The top tie joins the heads of the two channels of a lifting mast stage; one is needed per truck, 60 a year. Take x from the centreline and z down from the channels' tops. The channels' flanges span x = ±184 to ±234, and the fork carriage is lowered in between them from above, behind their front faces. Fixed uprights begin at x = ±237 and the tie slides past them. A yoke with cheeks at x = ±24 to ±34 hangs on the tie. Two removable blocks at x = ±166 stop the carriage, each on two M10 screws at z = 20 and 54. If the chain is set too short, the pump drives the carriage against them at relief pressure: each block then pushes up with 25 kN, while the yoke pulls down with 49.

The misadjusted chain is the worst case. From block to yoke the lever is about 132 mm, so the tie bends with 25 kN x 0.132 m = 3.3 kN m. A plate 75 mm high and 15.9 mm thick has 14,900 mm³, which gives about 225 MPa. S355 stands that; standing the plate on edge gives the height cheaply.

It is welded on the channels' front faces, not between them, so the carriage has a clear way in from above. That puts it level with the fixed uprights, so it ends at x = ±224, 13 mm short of them. It still overlaps each flange by 40 mm for the weld.

The part is laser-cut flat with 4 mm corners. Four 11 mm holes take the blocks' screws from the front, where they stay in reach when the carriage has to come out.

The part in CadQuery (millimetres):

```python
"""Top tie, drawn flat: x from the centreline, y up from the channels' tops, so that z = 20 in the brief is y = -20 here. Its back, which meets the channels, is on z = 0."""

import cadquery as cq

T16 = 15.88
RAISED = 100
CHANNEL = (130, 50, 15)  # depth, flange, wall
OUTER_X = 287
RAIL_GAP = 3
INNER_X = OUTER_X - CHANNEL[1] - RAIL_GAP
INNER_Z = (103 + RAISED, 2628 + RAISED)
TOP_STOP = (30, 20, 70)
TOP_STOP_X = 166
TOP_STOP_SCREWS = (18, 52)
TOP_STOP_Z = INNER_Z[1] - 2 - TOP_STOP[2]
TOP_TIE = (INNER_X - 10, 75)
CLEAR = {3: 3.4, 4: 4.5, 5: 5.5, 6: 6.6, 8: 9, 10: 11, 12: 13.5, 16: 17.5}
SIDES = (1, -1)

TOP_STOP_HOLES = [(s * TOP_STOP_X, TOP_STOP_Z + z - INNER_Z[1]) for s in SIDES for z in TOP_STOP_SCREWS]

tie = (
    cq.Workplane("XY", origin=(0, -TOP_TIE[1] / 2, 0))
    .rect(2 * TOP_TIE[0], TOP_TIE[1])
    .extrude(T16)
    .edges("|Z")
    .fillet(4)
    .faces(">Z")
    .workplane(origin=(0, 0, 0))
    .pushPoints(TOP_STOP_HOLES)
    .hole(CLEAR[10])
)

result = tie
```
